Each photoresist filter carries its grade and lot number on the outside of its translucent HDPE bowl, in a printed field of at least 65 x 15 mm. The bowl's smooth wall runs from 5 to 85 mm above the bench and tapers slightly: it is 70.5 mm across at a height of 52.5 mm and 70.9 mm at 70.5 mm. An operator should read the print from one side and still see the liquid elsewhere through the wall. Gloves rub the surface, and drips of resist, PGMEA or ethyl lactate may reach it at 5 to 40 °C. The yearly number is 30,000.

Paper would soak up solvent drips, so this is white PET film, 0.1 mm thick, with a self-adhesive back suited to polyolefins. The film alone wouldn't protect the print: PGMEA and ethyl lactate dissolve common label inks, and gloves would then wipe off the lot number. So a clear PET overlaminate, 0.025 mm thick, goes over the printed grade and lot number before the label is cut, which makes the label 0.125 mm thick in all. A steel-rule die cuts it, which is a cheap tool for a plain outline.

It measures 75 x 18 mm. That leaves a margin of 5 mm at each end of the smallest print field and 1.5 mm above and below it, where the overlaminate seals against bare film. On the bowl it covers about 121° of the circumference, so two thirds of the wall stays clear for seeing the liquid.

The corners are rounded by 1.5 mm, because gloves lift sharp ones first. The bowl's radius changes by only 0.2 mm over the label's height, so a straight rectangle follows it and needs no curved outline.

The part in FreeCAD (millimetres):

```python
"""Label, curved as it sits on the bowl. z = 0 is its lower edge, 52.5 above the bench."""

from math import degrees, radians, tan

import FreeCAD as App
import Part
from FreeCAD import Vector

DEEP_DRAFT = 0.6
DEEP_SLOPE = tan(radians(DEEP_DRAFT))
FOOT_R = 34.7
# Thickness: white film 0.1, and the clear overlaminate 0.025 that covers the print
LABEL_L, LABEL_H, LABEL_T, LABEL_CORNER = 75, 18, 0.125, 1.5
LABEL_Z = 52.5
LABEL_R = FOOT_R + (LABEL_Z + LABEL_H) * DEEP_SLOPE
LABEL_ARC = degrees(LABEL_L / (LABEL_R + LABEL_T / 2))

profile = Part.Face(Part.makePolygon([
    Vector(LABEL_R, 0, 0),
    Vector(LABEL_R + LABEL_T, 0, 0),
    Vector(LABEL_R + LABEL_T, 0, LABEL_H),
    Vector(LABEL_R, 0, LABEL_H),
    Vector(LABEL_R, 0, 0),
]))
label = profile.revolve(Vector(0, 0, 0), Vector(0, 0, 1), LABEL_ARC)
corners = [e for e in label.Edges if e.Length < 2 * LABEL_T]
label = label.makeFillet(LABEL_CORNER, corners)

result = label
Part.show(result)
```
